A rotating housing carries a forearm plate on two bearings and must stop at 60° each way. Heights count from the lower bearing's underside. The bearings, 32 across and 10 wide, sit at 0 to 10 and 25 to 35, with a spacer between their outer rings. A 1.5 mm splash cap lands at 39 and the plate on top of it, with four M4 screws through both on a 41 circle. A fixed flange lies at -4.5, and from it a 4 mm stop pin rises to -0.5 at radius 20.5. A ring magnet, 49.1 bore and 8 high, sits at 13.5 to 21.5; a flat in its bore, 23.55 from the axis, must set its angle. The housing passes a fixed 53 mm hole between 32 and 37.5 without touching. Leaning gives 150 N and 22 N m. Build 300 a year.

Both bearings need one true bore, so this is a turned part, with bore, groove and outside cut in one chucking. Aluminium is enough: 22 N m over 25 mm puts 0.9 kN on each seat, and 880 / (32 x 10) is under 3 MPa.

The 32 bore ends at a shoulder above the upper bearing, with a 29 mouth. A circlip below the lower bearing holds the stack. Outside, 50 mm leaves 1.5 of air in the fixed hole. Lower down the diameter drops to 49, and the magnet is pushed up against the step and glued there; a milled flat 1 mm deep clocks it.

The underside stands 1 mm above the flange. An arc slot there, 5 wide and 4 deep, takes 3 mm of the pin and runs 58.6° each way, and the pin's play adds the last 1.4°. The M4 threads are 13 deep. The aluminium is left bare.

CAD program (CadQuery, mm):

```python
"""Swivel hub. z = 0 is its own underside, 3.5 below the lower bearing's; constants that end in _Z or _TOP count from the surface that the whole unit stands on."""

import math
import cadquery as cq

CARRIER_Z = 93
CHASSIS_Z = 11
CHASSIS_T = 4
CHASSIS_TOP = CHASSIS_Z + CHASSIS_T
SENSOR_H = 26
SENSOR_Z = CHASSIS_TOP
SPINDLE_Z = SENSOR_Z + SENSOR_H
SPINDLE_SHOULDER = 11.5
SWIVEL_BORE, SWIVEL_W, SPACER_L = 32, 10, 15  # two double-row 3804 in 32 H7, set well apart for a patient who leans on the forearm plate's end
SWIVEL_Z = SPINDLE_Z + SPINDLE_SHOULDER
SWIVEL_TOP = SWIVEL_Z + 2 * SWIVEL_W + SPACER_L
HUB_GROOVE = 33.7
CLIP_GROOVE_W = 1.3
HUB_D = 50
HUB_Z = 49
HUB_MOUTH = 29
HUB_BOLTS = 41
SWIVEL = 60
PIN_CIRCLE = 41
ARC_W = 5
ARC_DEEP = 4
MAGNET_SEAT = 49
MAGNET_H = 8
MAGNET_FLAT = 1
MAGNET_Z = 66  # the magnet's underside; a fixed chip beside the magnet reads the swivel's angle
SPLASH_T = 1.5
HUB_TOP = CARRIER_Z - SPLASH_T


def sin(angle):
    return math.sin(math.radians(angle))


def cos(angle):
    return math.cos(math.radians(angle))


def polar(radius, angle):
    return radius * cos(angle), radius * sin(angle)


HUB_H, HUB_TAP, MAGNET_SHOULDER = HUB_TOP - HUB_Z, 13, MAGNET_Z + MAGNET_H - HUB_Z
ARC_HALF = SWIVEL - math.degrees((ARC_W - 4) / PIN_CIRCLE)

r, seat, b, groove, shoulder = HUB_D / 2, MAGNET_SEAT / 2, SWIVEL_BORE / 2, SWIVEL_Z - HUB_Z, SWIVEL_TOP - HUB_Z
hub = (
    cq.Workplane("XZ")
    .polyline([(b + 0.5, 0), (seat - 0.5, 0), (seat, 0.5), (seat, MAGNET_SHOULDER), (r, MAGNET_SHOULDER), (r, HUB_H - 0.5), (r - 0.5, HUB_H), (HUB_MOUTH / 2, HUB_H), (HUB_MOUTH / 2, shoulder), (b, shoulder), (b, groove),
               (HUB_GROOVE / 2, groove), (HUB_GROOVE / 2, groove - CLIP_GROOVE_W), (b, groove - CLIP_GROOVE_W), (b, 0.5)])
    .close()
    .revolve(360, (0, 0, 0), (0, 1, 0))
    .faces(">Z")
    .workplane(origin=(0, 0, HUB_H))
    .polarArray(HUB_BOLTS / 2, 45, 360, 4)
    .hole(4, HUB_TAP)
)

# the stop pin runs here
middle, inner, outer = PIN_CIRCLE / 2, (PIN_CIRCLE - ARC_W) / 2, (PIN_CIRCLE + ARC_W) / 2
start, end = 90 - ARC_HALF, 90 + ARC_HALF
cap = math.degrees(math.atan2(ARC_W / 2, middle))
cap_r = math.hypot(middle, ARC_W / 2)
arc = (
    cq.Workplane("XY")
    .moveTo(*polar(outer, start))
    .threePointArc((0, outer), polar(outer, end))
    .threePointArc(polar(cap_r, end + cap), polar(inner, end))
    .threePointArc((0, inner), polar(inner, start))
    .threePointArc(polar(cap_r, start - cap), polar(outer, start))
    .close()
    .extrude(ARC_DEEP)
)

# clocks the magnet, so that a pole faces the chip at mid swivel
flat = (
    cq.Workplane("XY")
    .box(HUB_D, 2 * MAGNET_FLAT, MAGNET_SHOULDER, centered=(True, False, False))
    .translate((0, -seat - MAGNET_FLAT, 0))
)

result = hub.cut(arc).cut(flat)
```
